- The chassis of a wheeled compressor weighing 28.5 kg.
- Datum: the floor, directly below the middle of the tank's axis. The wheels are at the back.
- Tank: 237 mm across, axis 234 mm up and running side to side. It rests on the frame 125 mm each side of the middle, and two flat struts brace it to the frame 146 mm behind.
- Handle: two tube ends, 25 × 1.5 mm, pointing down at 193 mm up, 222 mm back and 125 mm each side.
- Axle: a 20 mm bar, 102 mm up and 223.5 mm back.
- Front legs: 25 mm tubes, 99 mm forward and 96 mm each side, saddled to 90.5 mm up.
- Tyres begin 165 mm from the middle.
- Everything is welded on.
- Worst load: 300 N, level, on the handle 753 mm up.
- The tube bender takes one radius per tube.
- 20,000 a year, used on wet sites.

One S235 tube does the whole job. It starts under one handle end, drops, runs forward below the tank, crosses the front and returns the same way. That takes four bends and about 1 m of tube, with no corner welds.

A 25 × 1.5 mm section matches the handle, so the ends meet squarely. All bends have a 50 mm centreline radius, two diameters. The side rails lie 103 mm up, which puts their tops against the tank's underside at 115.5 mm.

The rounded corners are used too: the legs stand under the front bends, and the axle nests against the outside of the rear ones.

The handle pull is the hard case. Where an upright meets the axle, each tube takes 300 × 635 / 2 = 95 Nm. With a modulus of 614 mm³ that is 155 MPa, against a yield of 235. The frame is powder coated after welding.

The part in FreeCAD (millimetres):

```python
"""Base frame."""

import FreeCAD as App
import Part
from FreeCAD import Vector
import math

TUBE_D, TUBE_WALL, BEND_R = 25, 1.5, 50
FRAME_HALF, FRAME_Z, UPRIGHT_X, FRONT_X, SPLICE_Z = 125, 103, -222, 105, 193
FRAME_TUBE = (TUBE_D, TUBE_WALL, BEND_R)


def bent_tube(points, d, wall, radius):
    points = [Vector(*p) for p in points]
    edges = []
    start = points[0]
    for before, corner, after in zip(points, points[1:], points[2:]):
        u = (before - corner).normalize()
        v = (after - corner).normalize()
        half = u.getAngle(v) / 2
        setback = radius / math.tan(half)
        bend_start = corner + u * setback
        bend_mid = corner + (u + v).normalize() * (radius / math.sin(half) - radius)
        bend_end = corner + v * setback
        edges.append(Part.LineSegment(start, bend_start).toShape())
        edges.append(Part.Arc(bend_start, bend_mid, bend_end).toShape())
        start = bend_end
    edges.append(Part.LineSegment(start, points[-1]).toShape())
    path = Part.Wire(edges)

    direction = points[1] - points[0]
    outer, inner = [
        path.makePipeShell([Part.Wire(Part.makeCircle(r, points[0], direction))], True, False)
        for r in (d / 2, d / 2 - wall)
    ]
    return outer.cut(inner)


BASE_PATH = [(x, side * FRAME_HALF, z) for side in (-1, 1) for x, z in [(UPRIGHT_X, SPLICE_Z), (UPRIGHT_X, FRAME_Z), (FRONT_X, FRAME_Z)][::-side]]

result = bent_tube(BASE_PATH, *FRAME_TUBE)
Part.show(result)
```
